Design the front shell of a toy robot's torso, 100,000 a year, white, for indoor play. Measure x from the middle, y from the seam with the rear shell (minus is forward) and z from the floor. At the top it closes round a 22 mm neck, at z = 204, which a key on each side, 3 mm wide and reaching from x = ±11 to ±13, stops from turning. In each side it holds half of a shoulder bush, which is 20.4 mm wide front to back, round at its bottom (z = 164), and narrows from z = 178 to 14 mm at z = 198; a 90 N outward pull on the arm arrives there. At shoulder height the launchers leave 81.6 mm between them. Leg bars at x = ±24 to 27, 10 mm wide front to back, swing through the belly from z = 119 up, 7.2° each way about 8.5 mm hip bearings, which leave it on the seam at z = 115. Inside, a circuit board slides sideways in a gearbox's rails, its face at y = -21 and the edge it slides out by at x = -22.5, with a 5 mm lamp at z = 169 whose tip is at y = -32.2. The rails' fronts are at y = -22.5, round z = 147 and, for x above 0 only, round z = 185. A 24.5 mm lens ring sits in front of the lamp. Red trim locates by 2.4 mm pegs at x = ±17, z = 190.5 and x = ±3, z = 123. Its lower piece is a belly plate, 10 mm wide at z = 117.3 and 16.4 mm at z = 128, let in with its back at y = -24.2.

The shell has to look like a chest, hold two shoulders and close over the works, so I mould it in ABS with walls of 1.7 mm. Everything draws forward and back from the seam, where a rebate takes the rear shell's lip. The side walls are 2.6 mm, since the arm's pull lands on them.

Neck, bushes and hip bearings sit in half openings, so closing the shell traps them without more screws. Slots let the leg bars swing. Six posts take 2.3 mm screws from behind, which keeps the chest clean.

A flat boss at y = -33.5 seats the lens ring, and its hole widens inward from 6.2 mm so that the lamp finds its way in. Two ribs bear on the gearbox and a third keeps the board from sliding out. Raised panels of 0.7 and 1.1 mm draw the shield and belt without paint.

The model, in build123d:

```python
"""Torso front."""

from bisect import bisect
from functools import cache
from itertools import accumulate
from math import copysign, cos, degrees, hypot, pi, radians, sin, sqrt, tan
from build123d import *

WALL, DRAFT, RIB_DRAFT, RIB = 1.7, 1, 0.6, 1.5
LIP, LIP_PLAY = 0.8, 0.1  # the step that locates two halves
SLIDE = 0.2
LOFT_STEPS = 24
PILOT = 1.85
POST = 4.6
TUBE = 7.2
BORE_DEPTH = 15
SHOULDER_Z = 174
HIP_Z = 115
BAR_PITCH = 12
CHEST_HALF = ((10, 123.5, 204, 32, 29, 2.7), (16, 131, 204.2, 31.5, 29, 2.7), (25, 141, 204.6, 30.3, 28.8, 2.6), (32, 145.5, 204.5, 29, 28.3, 2.4),
              (37, 147, 202.8, 27.5, 27.3, 2.2), (40.5, 147.5, 200.5, 26.3, 26.3, 2.05))
CHEST = ("xzy", *((-x, *rest) for x, *rest in CHEST_HALF[::-1]), (0, 120, 204, 32.5, 29, 2.7), *CHEST_HALF)
BELLY = ("zxy", (96, -9, 9, 8, 13, 3), (97.5, -14.5, 14.5, 13, 19, 3.4), (102, -16.7, 16.7, 17, 23, 3.8), (111, -16.8, 16.8, 20.5, 25, 3.8),
         (116, -18.1, 18.1, 22, 25, 3.5), (122, -22, 22, 23, 25, 3.1), (127, -27, 27, 23.5, 25, 2.8), (131, -31.5, 31.5, 23.5, 25, 2.7),
         (136, -33, 33, 23.5, 25, 2.7), (143, -33.8, 33.8, 23.5, 25, 2.7), (151, -36, 36, 23, 24, 2.6), (160, -36, 36, 21, 22, 2.5))
FIN = ("xzy", (17.5, 174, 210, 25.5, 25.5, 2.4), (23, 174, 209.7, 25.3, 25.3, 2.4), (27, 174, 206, 24.5, 24.5, 2.4), (30.5, 174, 200, 22, 22, 2.4))
FINS = {1: FIN, -1: ("xzy", *((-x, *rest) for x, *rest in FIN[:0:-1]))}
TORSO_SIDE, SIDE_WALL = CHEST_HALF[-1][0], 2.6  # thicker, since it carries the shoulder
TORSO_SCREWS = [(way * x, z) for x, z in ((27, 195), (16.9, 125), (8, 104)) for way in (1, -1)]
LENS_Z = 169
RING_D = 24.5
RING_Y = -33
NECK_D = 22
NECK_BASE_D = 34
NECK_Z = 204.6
COLLAR_CENTRE_Z = 215.5
COLLAR_ANGLE = 53
COLLAR_PEGS = [(-17, 190.5), (17, 190.5)]
PEG_D = 2.4
SHIELD = [(8.5, 132, 2), (15, 140, 12), (27, 148, 20), (38.5, 155), (38.5, 186, 8), (30, 193), (22, 184, 20), (0, 177.5, 30)]
BELT = [(6, 99.5, 4), (13, 111, 10), (18.5, 123.5, 6), (36, 133), (36, 137.5), (9, 131.5, 3)]
BELLY_PLATE, BELLY_PLATE_Y, BELLY_PEGS = [(5, 117.3, 2), (8.2, 128, 1.5)], -24.2, [(-3, 123), (3, 123)]
BAR_X = 24
BAR_T = 3
BAR_TOP_W = 10
BOARD_Y, BOARD_T, BOARD_AT, BOARD = -19.8, 1.2, (-5.5, 166), (34, 36)  # on the gearbox's front, with the chest lamp on it
BOARD_LOW, BOARD_TOP = BOARD_AT[1] - BOARD[1] / 2, BOARD_AT[1] + BOARD[1] / 2
BUSH = [(10.2, -10.2, 10), (10.2, 4, 10), (7, 23.6, 4)]
LED_D = 5


def spot(axis, along, u=0, v=0):
    """A point at (u, v) in the view along an axis: (y, z) for x, (x, z) for y, (x, y) for z."""
    return Vector({"x": (along, u, v), "y": (u, along, v), "z": (u, v, along)}[axis])


def view(axis, along=0):
    """The sketch plane of that view."""
    return {"x": Plane.YZ.offset(along), "y": Plane.XZ.offset(-along), "z": Plane.XY.offset(along)}[axis]


def outline(points, radius=0):
    """A polygon with rounded corners; a third number gives a corner a radius of its own."""
    turn = sum(a[0] * b[1] - a[1] * b[0] for a, b in zip(points, points[1:] + points[:1]))
    with BuildSketch() as sketch:
        Polygon(*[p[:2] for p in (points if turn > 0 else points[::-1])], align=None)
        corners = [(u, v, own[0] if own else radius) for u, v, *own in points]
        for size in sorted({r for _, _, r in corners if r}):
            fillet([c for c in sketch.vertices() if any(r == size and hypot(c.X - u, c.Y - v) < 1e-6 for u, v, r in corners)], size)
    return sketch.sketch


def symmetric(points):
    """An outline from its right half."""
    return outline([*points, *((-u, *rest) for u, *rest in points[::-1] if u)])


def box(u0, u1, v0, v1, radius=0):
    return outline([(u0, v0), (u1, v0), (u1, v1), (u0, v1)], radius)


def grown(sketch, amount):
    with BuildSketch() as larger:
        add(sketch)
        offset(amount=amount)
    return larger.sketch


def prism(sketch, axis, start, end, taper=0):
    """A sketch drawn from start to end along an axis; it narrows by taper degrees on the way."""
    plane, way = view(axis, start), spot(axis, end - start)
    with BuildPart() as drawn:
        with BuildSketch(plane):
            add(sketch)
        extrude(amount=way.dot(plane.z_dir))
        if taper:
            draft([f for f in drawn.faces() if abs(f.normal_at().dot(plane.z_dir)) < 0.5], Plane(plane.origin, z_dir=way), taper)
    return drawn.part


def rod(axis, at, start, end, d, taper=0):
    """A round of diameter d at start; it narrows by taper degrees a side toward end."""
    length, plane = abs(end - start), Plane(spot(axis, start, *at), x_dir=spot(axis, 0, 3, 1), z_dir=spot(axis, end - start))
    return Solid.make_cone(d / 2, d / 2 - length * tan(radians(taper)), length, plane) if taper else Solid.make_cylinder(d / 2, length, plane)


def rib(axis, u0, u1, v0, v1, tip, root):
    """A rib with the given rectangle at its tip, thicker toward its root."""
    return prism(box(u0, u1, v0, v1), axis, tip, root, -RIB_DRAFT)


def block(x0, x1, y0, y1, z0, z1):
    return Solid.make_box(abs(x1 - x0), abs(y1 - y0), abs(z1 - z0), Plane((min(x0, x1), min(y0, y1), min(z0, z1))))


def turned(profile, axis, at=(0, 0), pull=None, side=1):
    """A body of revolution from (along, radius[, corner radius]) points; with a pull, only its half on that side of the parting."""
    facing = spot(pull or {"x": "y", "y": "z", "z": "x"}[axis], side)
    with BuildPart() as round_:
        with BuildSketch(Plane(spot(axis, 0, *at), x_dir=spot(axis, 1), z_dir=facing)):
            add(outline(profile))
        revolve(axis=Axis(spot(axis, 0, *at), spot(axis, 1)), revolution_arc=180 if pull else 360)
    return round_.part


def beyond(axis, side, at=0):
    """All that lies on one side of a parting plane."""
    return prism(box(-400, 400, -400, 400), axis, at, at + side * 400)


def swung(point, degrees, about=(0, 0)):
    a, (u, v) = radians(degrees), (point[0] - about[0], point[1] - about[1])
    return about[0] + u * cos(a) - v * sin(a), about[1] + u * sin(a) + v * cos(a)


def eased(rows, s):
    """The row at s, on curves that pass through the given rows and never overshoot them."""
    k = min(max(bisect([r[0] for r in rows], s) - 1, 0), len(rows) - 2)
    h = rows[k + 1][0] - rows[k][0]
    t, out = min(max((s - rows[k][0]) / h, 0), 1), []
    for i in range(1, len(rows[0])):
        rate = [(rows[j + 1][i] - rows[j][i]) / (rows[j + 1][0] - rows[j][0]) for j in (max(k - 1, 0), k, min(k + 1, len(rows) - 2))]
        p, q = (2 * a * b / (a + b) if a * b > 0 else 0 for a, b in zip(rate, rate[1:]))
        out.append((1 + 2 * t) * (1 - t) ** 2 * rows[k][i] + t * (1 - t) ** 2 * h * p + t * t * (3 - 2 * t) * rows[k + 1][i] + t * t * (t - 1) * h * q)
    return out


@cache
def stations(rows, depth):
    """Evenly spaced rows of the surface that lies depth under the skin (over it, if negative)."""
    first, last, fine = rows[0][0] + depth, rows[-1][0] - depth, []
    for k in range(121):
        s = first + (last - first) * (1 - cos(k * pi / 120)) / 2
        ball = [(eased(rows, s + depth * cos(j * pi / 16)), depth * sin(j * pi / 16)) for j in range(17)]
        ball = [(r, d) for j, (r, d) in enumerate(ball) if rows[0][0] - 1e-6 <= s + depth * cos(j * pi / 16) <= rows[-1][0] + 1e-6]
        pick = min if depth > 0 else max
        low, *rest = (pick(way * r[i] - d for r, d in ball) for i, way in enumerate((-1, 1, 1, 1)))
        middle = (rest[0] - low) / 2
        fine.append((s, min(-low, middle - 0.6), max(rest[0], middle + 0.6), max(rest[1], 0.6), max(rest[2], 0.6), eased(rows, s)[4]))
    run = [0, *accumulate(hypot(b[0] - a[0], max(abs(v - u) for u, v in zip(a[1:5], b[1:5]))) for a, b in zip(fine, fine[1:]))]
    return [eased(tuple((at, *row) for at, row in zip(run, fine)), run[-1] * k / LOFT_STEPS) for k in range(LOFT_STEPS + 1)]


@cache
def body(form, side, depth=0, past=0):
    """One half of a sculpted form, depth under its skin, reaching past the parting. Its sides and ends have draft."""
    (along, across, pull), rows = form[0], stations(form[1:], depth)
    slope, sections = tan(radians(DRAFT)), []
    for k, (s, a0, a1, *heights, n) in enumerate(rows):
        high, half, tilt = heights[side > 0] + past, (a1 - a0) / 2, slope * (1 - 2 * k / (len(rows) - 1))
        lean, fine = min(slope * high, 0.3 * half), []
        for j in range(201):
            c, rise = cos(j * pi / 200), sin(j * pi / 200) ** (2 / n) if 0 < j < 200 else 0
            fine.append(((half - lean * rise) * copysign(abs(c) ** (2 / n), c), high * rise))
        run = [0, *accumulate(sqrt((b[0] - a[0]) ** 2 / half + (b[1] - a[1]) ** 2 / high) for a, b in zip(fine, fine[1:]))]
        curve = [(at, *p) for at, p in zip(run, fine)]
        even = [eased(curve, run[-1] * j / 10) for j in range(11)]
        place = lambda u, v: spot(along, tilt * v) + spot(across, u) + spot(pull, side * v)
        origin = spot(along, s - tilt * past) + spot(across, a0 + half) + spot(pull, -side * past)
        ends = [place(-lean / high, way) * even[1][1] for way in (1, -1)]
        sections.append(Wire([Edge.make_spline([origin + place(*p) for p in even], ends, parameters=list(range(11)), scale=False)]))
    skin = Shell.make_loft(sections).face()
    arches, rims = (skin.edges().sort_by(lambda e: side * (e @ 0.5).dot(spot(pull, 1)))[k:k + 2] for k in (2, 0))
    chords = [Edge.make_line(e @ 0, e @ 1) for e in arches]
    flats = [Face(Wire(edges)) for edges in ([arches[0], chords[0]], [arches[1], chords[1]], [*rims, *chords])]
    return Solid(Shell([skin, *flats])).fix()


def pad(form, side, height, sketch):
    """A panel that stands proud of a form's skin inside an outline."""
    return body(form, side, -height) & prism(sketch, form[0][2], -side, side * 40, RIB_DRAFT)


def rim(form, side, depth, height):
    """The form's outline in the parting, depth inside the skin, drawn toward that side."""
    pull = spot(form[0][2], side)
    floor = body(form, side, depth).faces().filter_by(GeomType.PLANE).sort_by(lambda f: f.center().dot(pull))[0]
    return Solid.extrude(floor, pull * height)


def seam(male):
    """Depth under the skin, height and mode of the lip on one half, or of its rebate in the other."""
    return ((WALL + LIP_PLAY) / 2, -LIP, Mode.ADD) if male else ((WALL - LIP_PLAY) / 2, LIP + LIP_PLAY, Mode.SUBTRACT)


def inside(fittings, core, axis, side):
    """Bosses and ribs, ended in the middle of the wall."""
    with BuildPart() as trimmed:
        add(fittings)
        add(beyond(axis, side, side * 1.2) - core, mode=Mode.SUBTRACT)
    return trimmed.solids()


def boss(axis, at, tip, side, d, bore=0, end=None):
    """A drafted boss from its tip toward the wall on that side, with a drafted bore and a lead-in; a bore with an end has its size there."""
    mouth = bore if end is None else bore + 2 * abs(end - tip) * tan(radians(RIB_DRAFT))
    with BuildPart() as stud:
        add(rod(axis, at, tip, side * 45, d, -RIB_DRAFT))
        if bore:
            add(rod(axis, at, tip, tip + side * BORE_DEPTH if end is None else end, mouth, RIB_DRAFT), mode=Mode.SUBTRACT)
            add(rod(axis, at, tip, tip + side * 0.4, mouth + 0.4, 40), mode=Mode.SUBTRACT)
    return stud.part


def screw_boss(axis, at, side, head, meet=0):
    """The tube that takes a screw's head, or the post that takes its thread."""
    return boss(axis, at, meet, side, TUBE) if head else boss(axis, at, meet, side, POST, PILOT + 0.05)


def tie(axis, at, side, angle, reach=6.5, half=2.6):
    """A web that closes the slit between a boss and the wall beside it."""
    corners = [swung((at[0] + u, at[1] + v), angle, at) for u, v in ((1.4, -half), (reach, -half), (reach, half), (1.4, half))]
    return prism(outline(corners), axis, side * 1.3, side * 45, -RIB_DRAFT)


@cache
def torso_form(side, depth=0, past=0):
    """Chest, belly, the drum under the neck and the two fins beside it."""
    r, top, apex = NECK_BASE_D / 2 - depth, NECK_Z - depth, (0, COLLAR_CENTRE_Z + 0.5 + depth)
    with BuildPart() as form:
        add(body(CHEST, side, depth, past))
        add(body(BELLY, side, depth, past))
        add(turned([(190, 0), (190, r), (top - 0.5, r, 0 if depth else 0.8), (top, 0)], "z", (0, -side * past), "y", side))
        for way, fin in FINS.items():
            edge = [swung((0, apex[1] - reach), way * COLLAR_ANGLE, apex) for reach in (15, 45)]
            add(body(fin, side, depth, past) & prism(outline([*edge, (edge[1][0], 215), (edge[0][0], 215)]), "y", -side * 2, side * 30, RIB_DRAFT))
    return form.part


def torso_notches(side):
    """Openings on the seam: neck with its keys, shoulder bushes, hip trunnions and the slots of the driving bars."""
    cuts = [rod("z", (0, 0), 199, 207, NECK_D + 0.2), block(-NECK_D / 2 - 2.2, NECK_D / 2 + 2.2, -1.6, 1.6, 199, 207)]
    hips = [(y, HIP_Z + up * half, r) for up in (1, -1) for y, half, r in ((-4.5, 4.4, 4), (0, 4.5, 0), (BAR_PITCH + 3.4, 3.3, 3))[::up]]
    for way in (1, -1):
        cuts += [prism(grown(symmetric([(y, SHOULDER_Z + z, r) for y, z, r in BUSH]), SLIDE / 2), "x", way * 37, way * 43), prism(outline(hips), "x", way * 13.5, way * 22.5),
                 rib("y", way * (BAR_X - 0.25), way * (BAR_X + BAR_T + 0.25), 119, 133, side * (BAR_TOP_W / 2 + 2.8), -side * 2)]
    return cuts


def torso_half(side, fittings, features):
    with BuildPart() as shell:
        add(torso_form(side))
        add(pad(BELLY, side, 1.1, symmetric(BELT)))
        add(features)
        depth, height, mode = seam(side > 0)
        for form in (CHEST, BELLY):
            add(rim(form, side, depth, height), mode=mode)
        add(torso_form(side, WALL, LIP + 0.5), mode=Mode.SUBTRACT)
        fittings += [screw_boss("y", at, side, side > 0) for at in TORSO_SCREWS]
        fittings += [tie("y", at, side, copysign(48, at[0]) - 90, half=2.6 if side > 0 else 1.6) for at in TORSO_SCREWS[2:4]]
        fittings += [rib("y", way * (TORSO_SIDE - SIDE_WALL), way * (TORSO_SIDE + 2), 144, 206, side * 1.3, side * 30) for way in (1, -1)]
        add(inside(fittings, torso_form(side, WALL / 2), "y", side))
        add(torso_notches(side), mode=Mode.SUBTRACT)
    return shell.part


features = [pad(CHEST, -1, 0.7, symmetric(SHIELD)),
            rod("y", (0, LENS_Z), RING_Y - 0.5, -24, RING_D - 0.6, -DRAFT),  # seat of the ring
            prism(grown(symmetric(BELLY_PLATE), 2), "y", BELLY_PLATE_Y - 2, -20, -8)]  # frame of the belly plate
rails, edge = BOARD_Y - BOARD_T - RIB - 0.1, BOARD_AT[0] - BOARD[0] / 2 - SLIDE
fittings = [rib("y", -8, 8, BOARD_LOW - RIB, BOARD_LOW, rails, -40), rib("y", 1, 10, BOARD_TOP, BOARD_TOP + RIB, rails, -40),  # bear on the gearbox
            rib("y", edge - RIB, edge, 153, 159, BOARD_Y, -40)]  # keeps the board in its rails
with BuildPart() as front:
    add(torso_half(-1, fittings, features))
    add([prism(grown(symmetric(BELLY_PLATE), 0.15), "y", BELLY_PLATE_Y, -30), rod("y", (0, LENS_Z), RING_Y - 0.5, -20, LED_D + 1.2, -8),
         *(rod("y", at, -32, -15, PEG_D + 0.1, -RIB_DRAFT) for at in COLLAR_PEGS + BELLY_PEGS)], mode=Mode.SUBTRACT)

result = front.part
```
